Design the bed of a short feed track, on which a shuttle brings a jar lid to the operator. Datum: the bed's middle line and underside; x right, y rear, in mm.

- On top: a 15 mm guide rail, y −500 to 400, M4 at y −470, −290, −50, 190 and 370, pushed against two 4 mm dowels at x 9.5, y −440 and 340. Its block, 61 long, travels between y −543 and 318, measured over its ends.
- Also on top: two acrylic side rails, 25 wide and 60 high, M5 at y −490, −170, 180 and 500. A 36 mm wide slide runs between them.
- Below: screw blocks, M5 at (±26, −552) and (±18, 314), dowels at (±14, −552) and (±9, 314).
- Supports: a front plate at y −605, M5 at x ±35; ledges under the left edge at y −400 and 30, each with an M5 screw from the left.
- A moving plate passes at x = 57.
- Load: 50 N as far as y = 288; sag at most 0.5.
- Yearly need: 12.

One plate carries the guide on top and the screw below, so both are located from the same piece. It is 6061, 94 × 1,150 × 10 mm, cut from plate, with the holes made on the mill and the six dowel holes reamed.

The width follows from what stands on it: two 25 mm side rails, the 36 mm slide and 4 mm of air on each side. The right edge at x = 47 clears the moving plate by 10 mm.

Ten millimetres give the M5 threads twelve turns and leave room for M5 threads in the left edge. Stiffness needs help: with 50 N at 258 mm past the last ledge, the plate alone would sag 1.4 mm. The steel guide and the upright acrylic rails, screwed along it, bring that down to about 0.2 mm.

At the front, two 5.5 mm clearance holes let long screws pass through the bed into the plate below.

The guide lies at y −550 to 350, 50 mm further forward than the brief puts it. At the front stop its block reaches y −543, so 43 of its 61 mm would hang off a guide that ends at y −500. Here the same 900 mm guide goes on 7 mm past the block at the front stop and 32 mm at the rear one. Its M4 holes are at y −520, −340, −100, 140 and 320 and its dowel holes at y −490 and 290.

The model, in CadQuery:

```python
"""Track bed."""

import cadquery as cq

PLATE_T = 10
RANGES = {"shuttle": (-390, 410)}
PITCH = {5: 0.8}
CLEAR = {5: 5.5}
DOWEL_D = 4
DOWEL_TIGHT = 3.98


def pm(a, middle=0):
    return (middle - a, middle + a)


def grid(xs, ys):
    xs, ys = (v if isinstance(v, (tuple, list)) else (v,) for v in (xs, ys))
    return [(x, y) for x in xs for y in ys]


GUIDES = {15: (15, 15, 34, 61, 28, 26, 26, 4, 4, 5)}
RAILS = {"Track rail": (15, 900, (0, 3, 7, 11, 14))}
RAIL_PITCH = 60
NUTS = {12: (24, 35, 40, 30, 8, 32, 4)}
NUT_START = 28
END_BUFFER_T = 6


def stroke(name):
    return RANGES[name][1] - RANGES[name][0]


def rail_holes(name, start):
    length, used = RAILS[name][1:]
    return grid(0, [start + length / 2 + (k - used[-1] / 2) * RAIL_PITCH for k in used])


def rail_pins(name, start):
    """Two dowels against which the guide rail is pushed."""
    size, length = RAILS[name][:2]
    return grid((GUIDES[size][0] + DOWEL_D) / 2, (start + 60, start + length - 60))


def screw_length(name, d=12):
    return NUT_START + stroke(name) + NUTS[d][1] + END_BUFFER_T


BED_Y = (-610, 540)
BED_W = 94
SHUTTLE_SCREW_Y = -562
TRACK_RAIL_Y = -550  # the guide's front end, 7 past its block at the front stop
SIDE_RAIL_T = 25
SIDE_RAIL_BOLTS, TRACK_STAND_YS, GATE_BOLTS = (-490, -170, 180, 500), (-400, 30), grid(pm(35), BED_Y[0] + PLATE_T / 2)

BEARING_BLOCK_Y = SHUTTLE_SCREW_Y + 10
END_BLOCK_Y = SHUTTLE_SCREW_Y + screw_length("shuttle") + 7
axis_bolts = grid(pm(26), BEARING_BLOCK_Y) + grid(pm(18), END_BLOCK_Y)
axis_pins = grid(pm(14), BEARING_BLOCK_Y) + grid(pm(9), END_BLOCK_Y)

part = (
    cq.Workplane("XY")
    .center(0, sum(BED_Y) / 2)
    .box(BED_W, BED_Y[1] - BED_Y[0], PLATE_T, centered=(True, True, False))
    .faces(">Z")
    .workplane(origin=(0, 0, PLATE_T))
    .pushPoints(axis_bolts + grid(pm((BED_W - SIDE_RAIL_T) / 2), SIDE_RAIL_BOLTS))
    .hole(5)
    .pushPoints(rail_holes("Track rail", TRACK_RAIL_Y))
    .hole(4)
    .pushPoints(axis_pins + rail_pins("Track rail", TRACK_RAIL_Y))
    .hole(DOWEL_TIGHT)
    .pushPoints(GATE_BOLTS)
    .hole(CLEAR[5])
)

# Blind threads, with the tap drill three pitches deeper.
stand_holes = cq.Workplane("YZ", origin=(-BED_W / 2, 0, PLATE_T / 2)).pushPoints(grid(TRACK_STAND_YS, 0))
threads = stand_holes.circle(5 / 2).extrude(13)
tap_drills = stand_holes.circle(round(5 - PITCH[5] + 0.01, 1) / 2).extrude(13 + 3 * PITCH[5])

result = part.cut(threads).cut(tap_drills)
```
